Please design the compound gear that feeds the output of a micro servo. Its underside is z = 0, where it rests on a round face 2.2 mm across. It turns on a fixed 1.2 mm hardened pin.

Both mates share one axis, 7 mm away, and have 25 degree teeth:

- Driving pinion: 10 teeth, module 0.35, shift +0.2, tip diameter 4.34, z = -0.25 to 2.05. Reduction 30:10.
- Driven wheel: 21 teeth, module 0.5, shift -0.2, tip diameter 11.18, z = 2.25 to 5.95. Reduction 21:7. It is lowered in from above.

The roof's thrust face is at z = 6.15, and 0.2 of end play must remain. The walls leave a radius of 5.9.

At stall the driven wheel takes 58 N at its pitch circle, in either direction; a third of that may last. Speed is up to 220 rpm, greased, in damp air. There is no clutch behind it. We make 200,000 servos a year, with one in each.

The seven small teeth decide this gear. They pass 58 N, and I estimate about 73 MPa at their roots, to be confirmed by test. Unfilled acetal has no margin there, so the gear is PA6 with 30% glass, moulded with both sets of teeth in one cavity.

The small teeth have module 0.5 and meet the driven wheel over 3.7 mm of face, the last 0.3 of it on their sloped ends. Their root radius is 1.31 mm, which leaves 0.69 mm round the 1.24 mm bore. The wheel has 30 teeth of module 0.35 and is 2 mm thick, since its load is only about 22 N.

The wheel's teeth are thinned so that the input mesh has 0.05 mm of backlash, for moulding error and swelling.

The height is 5.95 mm, which keeps the 0.2 end play. The upper tooth ends slope back over 0.3 mm to a round thrust face, and so lead the driven wheel into mesh. Three gate dimples lie at a radius of 3.8, away from the face that the gear rests on.

The model, in build123d:

```python
"""Third gear."""

from collections import namedtuple
from math import acos, cos, degrees, pi, radians, sin, tan
from build123d import *

FIT = 0.05
LEAD_IN, FLARE = 0.3, 0.2  # length of a lead-in, and its width a side
DIMPLE_DEPTH = 0.2
DECK_Z = 18.7
PRESSURE_ANGLE, TIP_CLEARANCE, ROOT_ROUND = 25, 0.2, 0.38  # the last two in modules
BACKLASH, PINION_THINNING = 0.05, 0.01  # room for centre error, runout and swelling; the wheel's teeth give the rest of it
RUN_FIT = 0.04  # held by ground core pins
Mesh = namedtuple("Mesh", "module pinion wheel shift pinion_addendum wheel_addendum face clearance backlash", defaults=(TIP_CLEARANCE, BACKLASH))
MESH_1 = Mesh(0.3, 7, 37, 0.4, 1.24, 0.62, 0.7, clearance=0.26, backlash=0.06)  # the motor's pinion can't float, so its wheel leaves more room
MESH_2 = Mesh(0.25, 11, 45, 0.4, 1.33, 0.52, 1.1, clearance=0.3)  # the wheel's tips stay clear of the pinion's rounded roots
MESH_3 = Mesh(0.35, 10, 30, 0.2, 1.2, 0.75, 2, clearance=0.25)
MESH_4 = Mesh(0.5, 7, 21, 0.2, 1.15, 0.68, 3.7)
THRUST_H, WHEEL_GAP, END_PLAY = 0.2, 0.25, 0.2  # the thrust faces meet before the wheels can
GATE_RING_R, GATE_SEAT_D = 3.8, 1.3  # outside all thrust faces
GEAR_1_Z = DECK_Z + THRUST_H
GEAR_2_Z = GEAR_1_Z + MESH_1.face + WHEEL_GAP
GEAR_3_Z = GEAR_2_Z + MESH_2.face + WHEEL_GAP
GEAR_4_Z = GEAR_3_Z + MESH_3.face + WHEEL_GAP
THRUST_Z = GEAR_4_Z + MESH_4.face + END_PLAY
PIN_D = 1.2
ON_BASE = (Align.CENTER, Align.CENTER, Align.MIN)
HANGING = (Align.CENTER, Align.CENTER, Align.MAX)


def polar(r, angle):
    return r * cos(radians(angle)), r * sin(radians(angle))


def lead_in(d, upward=True):
    """The mouth of a bore that runs up (or down) from z = 0."""
    wide, narrow = d / 2 + FLARE, d / 2
    if upward:
        return Cone(wide, narrow, LEAD_IN, align=ON_BASE, mode=Mode.SUBTRACT)
    return Cone(narrow, wide, LEAD_IN, align=HANGING, mode=Mode.SUBTRACT)


def gate_seat():
    """Dimple in an underside, round the scar of a pin gate."""
    with BuildPart(mode=Mode.PRIVATE) as seat:
        Cone(GATE_SEAT_D / 2, GATE_SEAT_D / 2 - FIT, DIMPLE_DEPTH, align=ON_BASE)
    return seat.part


def tooth_radii(module, teeth, addendum, mate_addendum, clearance):
    """Root, pitch and tip radius."""
    pitch_r = module * teeth / 2
    return pitch_r - module * (mate_addendum + clearance), pitch_r, pitch_r + module * addendum


def pinion_radii(mesh):
    return tooth_radii(mesh.module, mesh.pinion, mesh.pinion_addendum, mesh.wheel_addendum, mesh.clearance)


def gear_outline(module, teeth, shift, radii, thinning):
    """Involute spur teeth with fully rounded roots, and one tooth on +X."""
    root_r, pitch_r, tip_r = radii
    base_r = pitch_r * cos(radians(PRESSURE_ANGLE))
    thickness = module * (pi / 2 + 2 * shift * tan(radians(PRESSURE_ANGLE))) - thinning

    def involute(r):
        angle = acos(min(base_r / r, 1))
        return tan(angle) - angle

    def half(r):
        return degrees(thickness / 2 / pitch_r + involute(pitch_r) - involute(r))

    foot_r = max(base_r, root_r + ROOT_ROUND * module)
    flank = [foot_r + (tip_r - foot_r) * part for part in (0, 0.1, 0.35, 0.65, 1)]
    step = 360 / teeth
    with BuildSketch(mode=Mode.PRIVATE) as outline:
        with BuildLine():
            for k in range(teeth):
                at = k * step
                Spline(*[polar(r, at - half(r)) for r in flank])
                Line(polar(tip_r, at - half(tip_r)), polar(tip_r, at + half(tip_r)))
                Spline(*[polar(r, at + half(r)) for r in flank[::-1]])
                ThreePointArc(polar(foot_r, at + half(foot_r)), polar(root_r, at + step / 2), polar(foot_r, at + step - half(foot_r)))
        make_face()
    return outline.sketch


def wheel_outline(mesh):
    radii = tooth_radii(mesh.module, mesh.wheel, mesh.wheel_addendum, mesh.pinion_addendum, mesh.clearance)
    return gear_outline(mesh.module, mesh.wheel, -mesh.shift, radii, mesh.backlash - PINION_THINNING)


def pinion_outline(mesh):
    return gear_outline(mesh.module, mesh.pinion, mesh.shift, pinion_radii(mesh), PINION_THINNING)


def pinion_teeth(mesh, height):
    """The teeth's upper ends slope away from a round thrust face, and lead the next wheel into mesh."""
    root_r, _, tip_r = pinion_radii(mesh)
    land_r = root_r - FIT
    with BuildPart(mode=Mode.PRIVATE) as teeth:
        extrude(pinion_outline(mesh), amount=height)
        with Locations((0, 0, height)):
            Cone(land_r + (tip_r - land_r) * height / LEAD_IN, land_r, height, align=HANGING, mode=Mode.INTERSECT)
    return teeth.part


wheel = MESH_3
pinion = MESH_4
height = THRUST_Z - GEAR_3_Z - END_PLAY
shaft_d = PIN_D

with BuildPart() as gear:
    extrude(wheel_outline(wheel), amount=wheel.face)
    add(pinion_teeth(pinion, height))
    Cylinder((shaft_d + RUN_FIT) / 2, height, align=ON_BASE, mode=Mode.SUBTRACT)
    lead_in(shaft_d + RUN_FIT)
    with PolarLocations(GATE_RING_R, 3):
        add(gate_seat(), mode=Mode.SUBTRACT)

result = gear.part
```
